Two cross walls in a survey drone's pod, one of 12 mm plywood and one of 6 mm, must each be tied at both sides to upright aluminium plates 1.5 to 2 mm thick that meet them at a right angle. The worst corner carries 190 N of shear and 25 N m in the plate's plane when the engine behind it lands hard, and the thinner wall must come out for service. Measured from the corner, the plates are solid for 22 mm and the walls are free for 20.7 mm, up to the edge of an air tube's hole; the lower plates stand 137 mm clear above the floor, and one part should serve all four corners, 160 a year.

One part for four corners should come from stock, so I saw it from 20 x 20 x 2 mm angle in 6061. The 20 mm legs fit the 20.7 mm on the wall and the 22 mm on the plate. A length of 134 mm uses nearly all of the 137 mm, which spreads the bolts.

M4 bolts let the wall come out. Three at 52 mm pitch hold the wall, because wood needs its load spread. Two, 52 mm apart, hold the plate. They lie 12 mm from the corner, so the shear adds 2.3 N m to the 25 N m: 27.3 N m over 52 mm is 525 N a bolt, and with the shear itself about 533 N, or 67 MPa of bearing in 2 mm.

All holes are 4.5 mm and lie 12 mm from the heel. The two rows are staggered by 26 mm, so a socket on one nut clears the nuts on the other leg.

CAD program (FreeCAD, mm):

```python
"""Wall bracket, drawn lying down: X runs along the upright corner, from the bracket's mid-length.

The leg on z = 0 lies on the wall, the one on y = 0 on the plate.
"""

import FreeCAD as App
import Part
from FreeCAD import Vector

BRACKET = (20, 20, 2)
BRACKET_LENGTH = 134
BRACKET_HOLE = 12
BRACKET_WALL_BOLTS = (-52, 0, 52)
BRACKET_SIDE_BOLTS = (-26, 26)
Y = Vector(0, 1, 0)
Z = Vector(0, 0, 1)


def pin(start, along, d, length):
    return Part.makeCylinder(d / 2, length, start, along)


def angle_section(width, height, wall, x):
    points = [(0, 0), (width, 0), (width, wall), (wall, wall), (wall, height), (0, height), (0, 0)]
    return Part.Face(Part.makePolygon([Vector(x, y, z) for y, z in points]))


def make_wall_bracket():
    bracket = angle_section(*BRACKET, -BRACKET_LENGTH / 2).extrude(Vector(BRACKET_LENGTH, 0, 0))
    bores = [pin(Vector(x, BRACKET_HOLE, -1), Z, 4.5, 6) for x in BRACKET_WALL_BOLTS]
    bores += [pin(Vector(x, -1, BRACKET_HOLE), Y, 4.5, 6) for x in BRACKET_SIDE_BOLTS]
    return bracket.cut(bores)


result = make_wall_bracket()
Part.show(result)
```
